- Leads the heat of a round motor-drive board down to the motor's brake, whose flange passes it to the housing. Part of a robot's joint.
- 1,200 a year.
- Datum: rear face of the brake's flange, Z toward the board.
- Brake: flange Ø101; body Ø84, up to Z 11; held by four M3 screws on Ø95 at 45°, 135°, 215° and 315°, which can clamp this part too.
- Board: Ø88, underside at Z 28.6. A soft heat pad, 1.4 mm thick when squeezed, lies under its rim.
- Wires run up inside, as far as 41.1 mm from the axis. The link leaves Ø92 round the board.
- Two set screws at 180°, Z 14 and Z 21.6, must be reached with a hex key from outside.

Heat has to go from a rim to a flange with wires in between, which calls for a thin tube with a foot. I turn it from 6061-T6 tube: it conducts well, and the middle need not be bored out of solid bar.

The outside is Ø88, like the board, so the whole end face lies under the pad. The wall is 1.6 mm. The bore of 84.8 mm then clears the brake's body by 0.4 mm and the wires by more than 1 mm. The tube ends at 27.2 mm, which leaves the pad its 1.4 mm.

The wall's section is about 434 mm², so the tube costs 0.0272 / (167 × 0.000434) = 0.4 K per watt. A thicker wall would gain little and rub on the brake.

The foot is Ø101 and 2 mm thick. The brake's own screws clamp it, which saves a set of fasteners and presses the joint tight for the heat. Two Ø3.4 holes let the key in.

The part in CadQuery (millimetres):

```python
"""Heat sleeve large. Z 0 is the joint's output face; the brief's datum, the rear face of the brake's flange, lies at Z 110.5."""

import math
import cadquery as cq

PLATE, BRAKE_FLANGE, BRAKE_LENGTH = 5, 3, 14
HEAT_WALL, HEAT_FOOT = 1.6, 2  # the sleeve that leads the drive board's heat into the motor housing
GAP_PAD_FITTED = 1.4
RING_WIDTH = 4
BOARD = 1.6
LOW_PILLAR = 6
HIGH_PILLAR = 10
READER_CHIP, ENCODER_GAP = 0.6, 0.4  # each encoder ring is set to its gap by a gauge
REAR_SCREWS = (45, 135, 215, 315)  # one is out of step, so that bearing plate, brake and heat sleeve fit one way only
CLEARANCE = 3.4  # M3

flange_t, spline_t, roller_t, hat_t = 18, 13, 25, 3
wall_t, housing_d, rear_circle = 4.5, 101, 95
stack, winding = 23, 5.5
board_d = 88

z_bearing = flange_t + spline_t  # crossed roller bearing
z_hat = z_bearing + roller_t  # the gear's fixed flange
z_collar = z_hat + hat_t  # motor housing
z_wall = z_collar + wall_t
z_stack = z_wall + 1 + winding
z_plate = z_stack + stack + winding + 4
z_brake = z_plate + PLATE
z_pillar = z_brake + BRAKE_LENGTH
z_reader = z_pillar + LOW_PILLAR
z_board = z_reader + BOARD + HIGH_PILLAR
z_ring = z_reader - READER_CHIP - ENCODER_GAP - RING_WIDTH  # motor encoder ring
z_output_ring = z_reader + BOARD + READER_CHIP + ENCODER_GAP
z_foot = z_brake + BRAKE_FLANGE  # heat sleeve


def polar(circle, angles):
    return [(circle / 2 * math.cos(math.radians(a)), circle / 2 * math.sin(math.radians(a))) for a in angles]


# A tube as wide as the drive board, with a foot that the brake's screws clamp.
foot, top = z_foot + HEAT_FOOT, z_board - GAP_PAD_FITTED
inner, outer, rim = board_d / 2 - HEAT_WALL, board_d / 2, housing_d / 2

sleeve = (
    cq.Workplane("XZ")
    .polyline([
        (inner, z_foot + 0.4),
        (inner + 0.4, z_foot),
        (rim - 0.3, z_foot),
        (rim, z_foot + 0.3),
        (rim, foot - 0.3),
        (rim - 0.3, foot),
        (outer, foot),
        (outer, top - 0.2),
        (outer - 0.2, top),
        (inner + 0.2, top),
        (inner, top - 0.2),
    ])
    .close()
    .revolve(360, (0, 0, 0), (0, 1, 0))
)

rear_holes = (
    cq.Workplane("XY", origin=(0, 0, z_foot))
    .pushPoints(polar(rear_circle, REAR_SCREWS))
    .circle(CLEARANCE / 2)
    .extrude(HEAT_FOOT)
)

# for the key to the set screws of the motor ring and the output ring
key_holes = (
    cq.Workplane("YZ", origin=(-outer - 1, 0, 0))
    .pushPoints([(0, z + RING_WIDTH / 2) for z in (z_ring, z_output_ring)])
    .circle(CLEARANCE / 2)
    .extrude(HEAT_WALL + 2)
)

result = sleeve.cut(rear_holes).cut(key_holes)
```
